Roll cages on a truck's fork need something firm to stand against. Two upright bars do this, so plan for 180 a year.

Heights count from the fork's top, depths from the carriage plate behind. The plate has M8 threads at 65 and 345 mm, in two columns 93 mm each side of centre, and is 12 mm thick. Spacers 8 mm long keep the bars off it for cleaning. Cages must stop 38 mm in front of the plate. They touch with mesh and shelf edges, anywhere from 60 to 350 mm up.

In a hard stop 500 kg of cages press on the bars with 0.44 kN, and one bar may get it all. When the fork is fully up, a fixed cover begins at 388 mm; leave at least 25 mm to it for fingers. Steel cages rub here every day, in the damp.

Paint would not survive the rubbing, so the bars are bare stainless 304, milled from flat stock and passivated.

Depth follows from the stop line: 38 mm less the 8 mm spacer leaves 30 mm. With 25 mm of width, 0.44 kN in the middle of the 280 mm between screws bends the bar with only about 8 MPa. Contact and wear shape it more than strength does.

The length of 314 mm covers 48 to 362 mm, so every edge that can touch finds metal. The top end leaves 26 mm to the fixed cover. Seen from the cage, the four corners are rounded to 8 mm, which takes off their points.

Both M8 screws go in from the cage side. Their heads sit in 15 mm counterbores 9 mm deep, 1 mm below the face, where no cage reaches them.

CAD program (CadQuery, mm):

```python
"""Buffer bar. It lies along x, which points up on the truck. Cages touch the face at z = 0, and the spacers bear on the back at z = -30.
The origin is 205 above the fork's top and 38 in front of the carriage plate."""

import cadquery as cq

BAR_LONG = 314
BAR_WIDE = 25
BAR_DEEP = 30
BAR_SCREWS = 280
BAR_SINK = 9

bar = (
    cq.Workplane("XY", origin=(0, 0, -BAR_DEEP))
    .box(BAR_LONG, BAR_WIDE, BAR_DEEP, centered=(True, True, False))
    .edges("|Z")
    .fillet(8)
    .faces(">Z")
    .workplane(origin=(0, 0, 0))
    .rarray(BAR_SCREWS, 1, 2, 1)
    .cboreHole(9, 15, BAR_SINK)
)

result = bar
```
